Two safety scanners on a mobile robot look out through a slot round its body, and this piece is the slot's floor along the near end and the left side, filling the height from 270 to 278 mm between the covers' top edge and the slot. From the robot's centre, the covers' outline is 600 × 850 mm with R120 corners and seams at y ±215, the chassis walls stand at x −205 and y −350, and the scanners are 90 mm square, turned 45°, at (222, −347) and (−222, 347). M4 nuts wait below at (−250, ±205), and a 373 mm wide control panel, its back at y −420.7, leans on the piece with up to 180 N; indoors, 120 a year.

With 8 mm of height to fill and only a push at the edge to carry, solid ABS sheet is enough, and it needs no paint. A router cuts the L-shaped outline on a vacuum table. For 120 a year no mould is needed.

The ledge ends 2 mm short of each scanner and 0.5 mm short of the walls. That small gap matters at the near end: when someone strikes the control panel, the push crosses a strip 70 mm deep and ends at the steel wall behind it. The front edge is set back to the panel's rear face, so the panel touches it from the start.

Two countersunk M4 screws keep their heads out of the scanners' slot. Inner corners have the cutter's 3.5 mm radius. The upper outer edge has a 6 mm chamfer, and grooves 1.6 mm wide and 1 mm deep carry the covers' seams across the top.

The part in build123d (millimetres):

```python
"""Panel ledge. The floor of the scanner slot, from one scanner to the other; its rim closes the covers from above."""

from collections import namedtuple
from functools import cache
from build123d import *

WIDTH, CORNER = 600, 120
LENGTH = 850
BRACKET = 2.28
LEDGE_Z = 270
SLOT_Z = 278
BASE_SEAM_Y = 215
ADD = Mode.ADD
CUT = Mode.SUBTRACT
HERE = Location()
HALF_TURN = Rot(0, 0, 180)
CLEAR = {2: 2.4, 3: 3.4, 4: 4.5, 5: 5.5, 6: 6.6, 8: 9, 10: 11}
SUNK = 0.3  # a countersunk head lies this far below its face
Bore = namedtuple("Bore", "at d depth thread pitch sink ream", defaults=(0, 0, 0, False))  # goes down -z from its place


def countersunk(places, size, depth):
    return [Bore(at, CLEAR[size], depth, sink=2.24 * size + 2 * SUNK) for at in places]


def block(x, y, z, radius=0, at=HERE, mode=ADD):
    """A box between pairs of coordinates, its upright edges rounded."""
    with BuildSketch(Plane(at * Pos(sum(x) / 2, sum(y) / 2, min(z)))) as plan:
        sides = abs(x[1] - x[0]), abs(y[1] - y[0])
        RectangleRounded(*sides, radius) if radius else Rectangle(*sides)
    extrude(plan.sketch, abs(z[1] - z[0]), mode=mode)


def both(half):
    return -half, half


@cache
def drill_shape(d, depth, thread, pitch, sink):
    core = d - pitch
    rows = [(sink + 0.6, 0.3), (d, (d - sink) / 2)] if sink else [(d, 0.2)]
    rows += [(d, -thread), (core, -thread)] if thread else []
    rows += [(core, -depth), (0, -depth - 0.3 * core), (0, rows[0][1])]
    return Solid.revolve(Face(Wire.make_polygon([(w / 2, 0, z) for w, z in rows])), 360, Axis.Z)


def drill(bores):
    """Cuts the holes; threads are plain, at the major diameter."""
    add([drill_shape(*b[1:6]).moved(b.at) for b in bores], mode=CUT)


WALL_X = 205
WALL_Y = 350
LIDAR_AT = Pos(WIDTH / 2 - CORNER, CORNER - LENGTH / 2) * Rot(0, 0, 45) * Pos(0, -60)
LIDAR = 90


def outline(inset, z0, z1, mode=ADD):
    block(both(WIDTH / 2 - inset), both(LENGTH / 2 - inset), (z0, z1), CORNER - inset, mode=mode)


LEDGE_SCREW = (250, BASE_SEAM_Y - 10)
PANEL, PANEL_Y = (365, 110), 2 - LENGTH / 2
LEDGE_CHAMFER, CUTTER_RADIUS = 6, 3.5
LEDGE_SEAM = (1.6, 1)  # the covers' seams run on across the ledge as grooves
LEDGE_SCREWS = [Pos(-LEDGE_SCREW[0], y, SLOT_Z) for y in both(LEDGE_SCREW[1])]
LEDGE_HOLES = countersunk(LEDGE_SCREWS, 4, SLOT_Z - LEDGE_Z + 0.2)
panel = True

x, y = WALL_X + 0.5, -WALL_Y - 0.5
with BuildPart() as ledge:
    outline(0, LEDGE_Z, SLOT_Z)
    chamfer(ledge.edges().group_by(Axis.Z)[-1], LEDGE_CHAMFER)
    block((-x, WIDTH), (y, LENGTH), (LEDGE_Z, SLOT_Z), CUTTER_RADIUS, mode=CUT)
    for turn, across in ((HERE, (-LIDAR / 2 - 2, 2 * LIDAR)), (HALF_TURN, (-2 * LIDAR, LIDAR / 2 + 2))):
        block(across, both(LIDAR), (LEDGE_Z, SLOT_Z), at=turn * LIDAR_AT, mode=CUT)
    if panel:
        block((-PANEL[0] / 2 - 8, WIDTH), (-LENGTH, PANEL_Y + BRACKET), (LEDGE_Z, SLOT_Z), CUTTER_RADIUS, mode=CUT)
    for y in both(BASE_SEAM_Y):
        block((-WIDTH / 2, -WALL_X), both(LEDGE_SEAM[0] / 2), (-LEDGE_SEAM[1], 0), at=Pos(0, y, SLOT_Z), mode=CUT)
    drill(LEDGE_HOLES)

result = ledge.part
```
